Inside the base of a bench dispenser, two upright webs carry the main plate above the floor tray. Design the web; we need 600 a year.

Datum: the middle of the web's length, on the tray. y runs to the rear, z up. The main plate's underside is at z = 120.56. M6 screws enter from below and from above at y = −160, 0 and 160. Between the tray's other contents there is room from y = −200 to 188, and 20 mm across.

On one side of the machine, clips for a mains sleeve are held by M4 screws at y = 0 and 160, z = 60.3. On the other, button leads cross the web between y = −110 and −40, at z = 50 to 60. Both webs are to be the same piece. Each carries up to 400 N downwards, and drive forces of 65 N along y. The inside of the base is dry.

The web is a spacer that must be stiff along its length and let wires through. I rout it from 12.7 mm aluminium plate, 360 mm long and 120.56 mm high. That thickness leaves 3.35 mm beside each M6 thread in the edges.

Two windows, 120 × 70 mm with 15 mm corners, let the button leads cross. They leave three posts, each 40 mm wide, at y = −160, 0 and 160, so every M6 screw stands over solid metal. The posts together have 1,524 mm² of section, and 400 N gives only 0.3 MPa. Stiffness and screw room set the size here.

The M6 threads are 15 mm deep in 18 mm holes. The two M4 clip threads go right through the middle and rear posts, so one piece serves both sides and the holes simply stay empty on one of them.

The model, in CadQuery:

```python
"""Base web."""

import cadquery as cq

SIDES = (-1, 1)
SHEET = 1.52
THICK = 3.04
PITCH = {3: 0.5, 4: 0.7, 5: 0.8, 6: 1, 8: 1.25}
TAP_DRILL = {3: 2.5, 4: 3.3, 5: 4.2, 6: 5, 8: 6.8}
BASE_Z = 38
DECK_Z = 179
FLOOR_Z = BASE_Z + THICK
PLATE_Z = DECK_Z - SHEET
PLATE_T = 15.88
WEB_T, WEB_L = 12.7, 360
WEB_H = PLATE_Z - PLATE_T - FLOOR_Z
WEB_YS = [k * 160 for k in (-1, 0, 1)]


def tap(body, face, points, d, depth):
    """A blind tapped hole, drilled three pitches deeper than its thread."""
    return (
        body.faces(face)
        .workplane(origin=(0, 0, 0))
        .pushPoints(points)
        .cboreHole(TAP_DRILL[d], d, depth, depth + 3 * PITCH[d])
    )


windows = (
    cq.Workplane("YZ")
    .pushPoints([(s * 80, WEB_H / 2) for s in SIDES])
    .rect(120, 70)
    .extrude(WEB_T, both=True)
    .edges("|X")
    .fillet(15)
)
p_clip_holes = (
    cq.Workplane("YZ")
    .pushPoints([(y, WEB_H / 2) for y in WEB_YS[1:]])
    .circle(4 / 2)
    .extrude(WEB_T, both=True)
)

web = cq.Workplane("XY").box(WEB_T, WEB_L, WEB_H, centered=(True, True, False))
web = web.cut(windows)
for face in ("<Z", ">Z"):
    web = tap(web, face, [(0, y) for y in WEB_YS], 6, 15)
web = web.cut(p_clip_holes)

result = web
```
